A toy robot's torso is a closed power unit, and this is its front half. Measure from the track axis, on the centreline in the seam. The rear half's edge is 39.8 mm wide from −34.4 to 38.5 up, then, past a 1.5 mm bevel, 23.8 to 106.9. Four 2.2 × 6.5 screws pass its 1.5 mm floors, 0.8 behind the seam in 4.2 mm sockets (the upper two 4.7 high), at (±5.2, −27.9) and (±7.4, 103.3). Gearbox bearings of 9.2 mm cross the seam at heights 0 and 48; the gearbox fronts, 11.15 and 9.65 ahead, must be kept from turning at heights 22 and 88. Bricks of the 8 mm system attach 24 ahead in columns at 0 and ±8 (−21.6 to 98.4 up), some half a step over with 2.8 mm posts, and 17.6 ahead at ±16 (−29.6 to 34.4 up). A 20 mm loudspeaker, 4 thick, sits inside at 6.4 up. Falls of 850 mm; 50,000 a year.

The two brick levels make the shape: a middle ridge 24 mm ahead of the seam and shoulders at 17.6 mm, two plates lower. It is an ABS shell with 1.2 mm walls, injection moulded and parted at the seam, so the core forms everything inside.

Studs are 4.84 mm across and 1.7 mm high. Those on the ridge, except the lowest row, are bored 3.0 mm so that half-step pieces can drop their posts in.

Half-round seats of 9.3 mm close over the bearings. Ribs reach back to both gearbox fronts and stop them turning.

Each screw enters a 4.4 mm boss with a 1.7 mm pilot. After the rear half's 1.5 mm floor, 5.0 mm of screw, its point included, is left to hold. A 4.0 mm spigot on each boss lines up the halves.

The loudspeaker is glued to a raised ring. Sound leaves through 1.1 mm holes in rings, with any hole that would cut a stud left out.

The model, in build123d:

```python
"""Front case: x across, y up, z forward of the seam. The track axis lies at y = 61.9 (DRIVE_Z), not at y = 0."""

import functools
import math
from build123d import *

PITCH = 8.0
GAP = 0.1  # a piece ends this far inside the grid
DRAFT = 0.6  # degrees
STUD_D = 4.84  # 0.04 tight between walls, tubes and posts
STUD_H = 1.7
LEAD_IN = 0.3  # chamfer on studs, axles, pegs and bores
STUD_BORE = 3.0  # leaves a hollow stud a wall that fills
BEND_RISE = 4.8
WHEEL_Z = 23.5
DRIVE_Z = WHEEL_Z + 3 * BEND_RISE + 3 * PITCH
GRID_Z = 28.3  # the stud rows count from here
CASE_BOTTOM = 27.5
CASE_SHOULDER = 100.4
CASE_TOP = 168.8
CASE_W = 39.8
TOWER_W = 23.8
TOWER_FOOT = 1.5  # a bevel between shoulder and tower, over the track motors' end bearings
CASE_WALL = 1.2
FACE = 17.6
RIDGE = 24.0
BACK = 16.0
BACK_RIDGE = 25.6
RIB = 1.0  # at its free edge
GRILLE_Z = GRID_Z + 5 * PITCH
GRILLE_RINGS = ((2.6, 8), (5.1, 16), (7.5, 16))
GRILLE_HOLE = 1.1
CRANK_Z = DRIVE_Z + 6 * PITCH
CASE_SCREWS = ((-5.2, 34.0), (5.2, 34.0), (-7.4, 165.2), (7.4, 165.2))
SCREW_D = 2.2
PILOT_D, PILOT_H = 1.7, 5.5
BOSS_D = 2 * SCREW_D
SPIGOT_D, SPIGOT_H = 4.0, 0.8
MODULE = 0.5
WING_TEETH, THROUGH_TEETH = 22, 36
WING_CENTRES = MODULE * (WING_TEETH + THROUGH_TEETH) / 2
BOX_WALL = 1.0
BEARING_D = 9.2
WING_SET_BACK = 1.5
WING_THROUGH = (-WING_SET_BACK, -math.sqrt(WING_CENTRES**2 - WING_SET_BACK**2))
WING_CROWN_Z = CRANK_Z - WING_THROUGH[1]
TRACK_CRADLE, WING_CRADLE = DRIVE_Z + 22, WING_CROWN_Z + 26  # ribs of the case that keep the gearboxes from turning
MOTOR_D = 20.1
MOTOR_ROOM = MOTOR_D / 2 + GAP  # from its axis to the wall of its pocket
SPEAKER_D = 20.0
SPEAKER_RIM = 1.6
UP = (Align.CENTER, Align.CENTER, Align.MIN)
DOWN = (Align.CENTER, Align.CENTER, Align.MAX)
LEAN = math.tan(math.radians(DRAFT))


def sin(degrees):
    return math.sin(math.radians(degrees))


def cos(degrees):
    return math.cos(math.radians(degrees))


def tan(degrees):
    return math.tan(math.radians(degrees))


def polar(radius, degrees):
    return radius * cos(degrees), radius * sin(degrees)


def drafted(sketch, z0, z1, mode=Mode.ADD):
    """Extrudes a sketch drawn on XY from z0 to z1, narrowing by the draft on its way."""
    with BuildPart() as prism:
        extrude(sketch, abs(z1 - z0), dir=(0, 0, 1), taper=DRAFT)
        if z1 < z0:
            mirror(about=Plane.XY, mode=Mode.REPLACE)
    add(prism.part.moved(Location((0, 0, z0))), mode=mode)


def block(length, width, z0, z1, at=(0, 0), mode=Mode.ADD):
    with BuildSketch() as outline:
        with Locations(at):
            Rectangle(length, width)
    drafted(outline.sketch, z0, z1, mode)


def post(d, z0, z1, places=((0, 0),), mode=Mode.ADD, lean=LEAN):
    """Round posts or holes that are d across at z0 and narrow towards z1."""
    height = abs(z1 - z0)
    radii = (d / 2, d / 2 - height * lean)
    with Locations(*[(x, y, min(z0, z1)) for x, y in places]):
        Cone(*(radii if z1 > z0 else radii[::-1]), height, align=UP, mode=mode)


@functools.cache
def stud(hollow):
    radius, bore = STUD_D / 2, STUD_BORE / 2 if hollow else 0
    with BuildPart() as part:
        turned([(bore, 0), (radius, 0), (radius, STUD_H - LEAD_IN), (radius - LEAD_IN, STUD_H), (bore, STUD_H)])
    return part.part


def studs(places, z, hollow=False, plane=Plane.XY):
    shape = stud(hollow)
    with Locations(*[plane.location * Location((x, y, z)) for x, y in places]):
        add(shape)


def bores(d, z0, z1, places=((0, 0),), through=False):
    """Plain bores with a lead-in at z0, or at both ends."""
    radius, lead = d / 2, math.copysign(LEAD_IN, z1 - z0)
    end = [(radius, z1 - lead), (radius + LEAD_IN, z1)] if through else [(radius, z1)]
    with BuildPart() as bore:
        turned([(0, z0), (radius + LEAD_IN, z0), (radius, z0 + lead), *end, (0, z1)])
    with Locations(*places):
        add(bore.part, mode=Mode.SUBTRACT)


def pegs(d, z0, z1, places=((0, 0),)):
    """Posts like those above, with a lead-in at their free end."""
    tip, lead = d / 2 - abs(z1 - z0) * LEAN, math.copysign(LEAD_IN, z1 - z0)
    with BuildPart() as peg:
        turned([(0, z0), (d / 2, z0), (tip, z1 - lead), (tip - LEAD_IN, z1), (0, z1)])
    with Locations(*places):
        add(peg.part)


def turned(points, axis=Axis.Z, mode=Mode.ADD):
    with BuildSketch(Plane.XZ) as section:
        Polygon(*points, align=None)
    revolve(section.sketch, axis, mode=mode)


def case_body(way, inset=0.0):
    """The outside of the front (way 1) or rear (way -1) half; with inset, the room in it."""
    low, high = (FACE, RIDGE) if way > 0 else (BACK, BACK_RIDGE)
    bottom, shoulder, foot = CASE_BOTTOM + inset, CASE_SHOULDER - inset, TOWER_W / 2 + TOWER_FOOT - inset * tan(22.5)
    side = [(CASE_W / 2 - inset, bottom), (CASE_W / 2 - inset, shoulder), (foot, shoulder), (foot - PITCH / 2, shoulder + PITCH / 2)]
    with BuildSketch() as base:
        Polygon(*side, *[(-x, y) for x, y in side[::-1]], align=None)
    with BuildPart() as body:
        drafted(base.sketch, 0, way * (low - inset))
        block(TOWER_W - 2 * inset, CASE_TOP - CASE_BOTTOM - 2 * inset, 0, way * (high - inset), (0, (CASE_TOP + CASE_BOTTOM) / 2))
        if way > 0:  # the ridge runs out at 45 degrees
            start = GRID_Z + PITCH - (RIDGE - FACE) + inset * tan(22.5)
            with BuildSketch(Plane.YZ):
                Polygon((0, FACE - inset), (start, FACE - inset), (start + PITCH, FACE - inset + PITCH), (0, FACE - inset + PITCH), align=None)
            extrude(amount=CASE_W, both=True, mode=Mode.SUBTRACT)
    return body.part


def rib(way, x0, x1, y0, y1, edge=0.0):
    """Leaves a rib standing on the floor of the room that is being built; the sizes hold at its free edge."""
    grow = 2 * (BACK_RIDGE - way * edge) * LEAN
    block(abs(x1 - x0) + grow, y1 - y0 + grow, way * BACK_RIDGE, edge, ((x0 + x1) / 2, (y0 + y1) / 2), Mode.SUBTRACT)


def case_room(way):
    """The room in a half, round the ribs that bear on the track gearbox."""
    with BuildPart() as room:
        add(case_body(way, CASE_WALL))
        for s in (-1, 1):
            rib(way, s * (TOWER_W / 2 - 0.6), s * CASE_W / 2, TRACK_CRADLE, TRACK_CRADLE + RIB, way * (MOTOR_ROOM + BOX_WALL))
    return room.part


def case_seats():
    """Cuts the half of each seat for a gearbox's bearings that lies in the piece being built."""
    for z, width in ((DRIVE_Z, CASE_W), (CRANK_Z, TOWER_W)):
        with Locations((0, z, 0)):
            Cylinder((BEARING_D + GAP) / 2, width + 2 * GAP, rotation=(0, 90, 0), mode=Mode.SUBTRACT)


def face_studs():
    ridge = [(x, GRID_Z + (k + 0.5) * PITCH) for k in range(1, 17) for x in (-PITCH, 0, PITCH)]
    sides = [(x, GRID_Z + (k + 0.5) * PITCH) for k in range(9) for x in (-2 * PITCH, 2 * PITCH)]
    return ridge, sides


@functools.cache
def make_front_case():
    ridge, sides = face_studs()
    sound = [(0, GRILLE_Z)] + [(x, GRILLE_Z + y) for radius, count in GRILLE_RINGS for x, y in (polar(radius, 360 * k / count) for k in range(count))]
    sound = [hole for hole in sound if min(math.dist(hole, stud) for stud in ridge) > (STUD_D + GRILLE_HOLE) / 2]
    with BuildPart() as room:
        add(case_room(1))
        post(BOSS_D + 2 * RIDGE * LEAN, RIDGE, 0, CASE_SCREWS, Mode.SUBTRACT)
        rib(1, -TOWER_W / 2, TOWER_W / 2, WING_CRADLE, WING_CRADLE + RIB, MOTOR_ROOM + BOX_WALL - WING_SET_BACK + GAP / 2)
        for x, y in CASE_SCREWS[2:]:
            rib(1, x - 1.2, x + 1.2, y, CASE_TOP)
        with Locations((0, GRILLE_Z, RIDGE - CASE_WALL)):  # the loudspeaker's rim is glued on this ring
            Cylinder(SPEAKER_D / 2, 1, align=DOWN, mode=Mode.SUBTRACT)
            Cylinder(SPEAKER_D / 2 - SPEAKER_RIM, 1, align=DOWN)
    with BuildPart() as part:
        add(case_body(1))
        add(room.part, mode=Mode.SUBTRACT)
        case_seats()
        pegs(SPIGOT_D, 0, -SPIGOT_H, CASE_SCREWS)
        bores(PILOT_D, -SPIGOT_H, PILOT_H + 2 - SPIGOT_H, CASE_SCREWS)
        studs(ridge[:3], RIDGE)
        studs(ridge[3:], RIDGE, hollow=True)
        studs(sides, FACE)
        with Locations(*[(x, y, RIDGE) for x, y in sound]):
            Hole(GRILLE_HOLE / 2, CASE_WALL + 0.1)
    return part.part


result = make_front_case()
```
